A toy robot's upper arm joins shoulder and elbow. Heights are from the shoulder hole's axis; "out" is from the floor of the shoulder's slot.
- Shoulder: a slot about 4.2 mm wide at its floor, open outward and downward and closed 6.9 mm up, in a dome that ends 5.6 out. In the floor is a hole of 3.05 mm, with ribs on a 2.91 mm circle; 4.6 mm of it is usable.
- Elbow: 19 mm lower. The forearm's two cheeks face each other at 0.2 mm inside the floor and 4.0 mm out. Each has a ribbed hole of the same diameters, 2.4 mm deep in the inner cheek and 1.4 mm in the outer. From 4.1 mm off the elbow's axis, the forearm fills the gap between the cheeks.
- The forearm is turned by hand through about 210 degrees and must stay put. It weighs about 6 g, with its mass 20 mm from the elbow.
- One piece should suit left and right arms: 400,000 a year.
- The mould must open in a straight line.

All three holes point the same way, across the arm, so the piece is a flat bar with three 3 mm pins. One points into the shoulder and two form the elbow's axle. I mould it in ABS and part it through the middle of the pins. The mould then opens square to them and needs no side core.

The bar is 4 mm wide, which fits the slot and keeps the arm from turning on its single shoulder pin. At the elbow it is 3.8 mm thick and has 0.2 mm to each cheek, so only the ribs in the holes make friction. They have to hold 0.006 x 9.81 x 20 = 1.2 mN m.

Front and rear are the same, so the piece can be turned round for the other arm, and one mould serves both. The gate is at the lower end, which the elbow hides.

CAD program (FreeCAD, mm):

```python
"""Upper arm. x points out and z up: the slot's floor is at x = 29.6, and the shoulder hole's axis at z = 7."""

import FreeCAD as App
import Part
from FreeCAD import Vector
from math import atan2, cos, radians, tan

DRAFT = 1
LEAD = 0.3  # lead-in chamfer
SHELL_X = (21.6, 24)
ARM_WIDTH, ARM_X = 4, (29.6, 33.4)
ARM_PIN_Z, ARM_PIN = 7, 3
ELBOW_Z, ELBOW_PIN = -12, 3
UPPER_ARM = [(29.6, 11.8, 0.4), (33.6, 11.8, 0.6), (35.2, 9.8, 2), (35.1, -3, 10), (33.4, -6.6, 2), (33.4, -14.8, 0.5), (29.6, -14.8, 0.5)]
FOREARM_SEAM = 29.4
FOREARM_X = 36.2


def sketch(level, corners, inset=0):
    """A clockwise outline (x, z, radius) with rounded corners at y = level, drawn in by inset."""
    points = [Vector(x, 0, z) for x, z, _ in corners]
    after = points[1:] + points[:1]
    ways = [(q - p).normalize() for p, q in zip(points, after)]
    bends = []
    for corner, point, come, go in zip(corners, points, ways[-1:] + ways, ways):
        turn = atan2(come.z * go.x - come.x * go.z, come.dot(go))  # positive at an outer corner
        inward = Vector(come.z + go.z, 0, -come.x - go.x)
        point = point + inward * (inset / (1 + cos(turn))) + Vector(0, level, 0)
        r = corner[2] - (inset if turn > 0 else -inset)
        leg, sag = r * tan(abs(turn) / 2), r / cos(turn / 2) - r
        bends.append([point - come * leg, point + (go - come).normalize() * sag, point + go * leg])
    edges = []
    for bend, following in zip(bends, bends[1:] + bends[:1]):
        edges.append(Part.Arc(*bend).toShape())
        edges.append(Part.LineSegment(bend[-1], following[0]).toShape())
    return Part.Wire(edges)


def pad(corners, end, edge):
    """An extrusion from y = 0 that narrows by its draft to y = end, where its edge is rounded."""
    far = abs(end) * tan(radians(DRAFT))
    feature = Part.makeLoft([sketch(0, corners), sketch(end, corners, far)], True, True)
    rim = [e for e in feature.Edges if abs(e.CenterOfMass.y - end) < 1e-4]
    return feature.makeFillet(edge, rim)


def peg(z, d, start, end):
    """A pin along x with a lead-in at its end. This piece's pins have no draft, as the mould parts through their middle."""
    way = 1 if end > start else -1
    back = end - way * LEAD
    along = Vector(way, 0, 0)
    pin = Part.makeCylinder(d / 2, abs(back - start), Vector(start, 0, z), along)
    tip = Part.makeCone(d / 2, d / 2 - LEAD, LEAD, Vector(back, 0, z), along)
    return pin.fuse(tip)


half = pad(UPPER_ARM, ARM_WIDTH / 2, 0.3)
part = half.fuse(half.mirror(Vector(0, 0, 0), Vector(0, 1, 0)))
part = part.multiFuse([
    peg(ARM_PIN_Z, ARM_PIN, ARM_X[0] + 1, SHELL_X[1] + 1),
    peg(ELBOW_Z, ELBOW_PIN, ARM_X[0] + 1, FOREARM_SEAM - 2.2),
    peg(ELBOW_Z, ELBOW_PIN, ARM_X[0] + 1, FOREARM_X - 1.3),
])

result = part.removeSplitter()
Part.show(result)
```
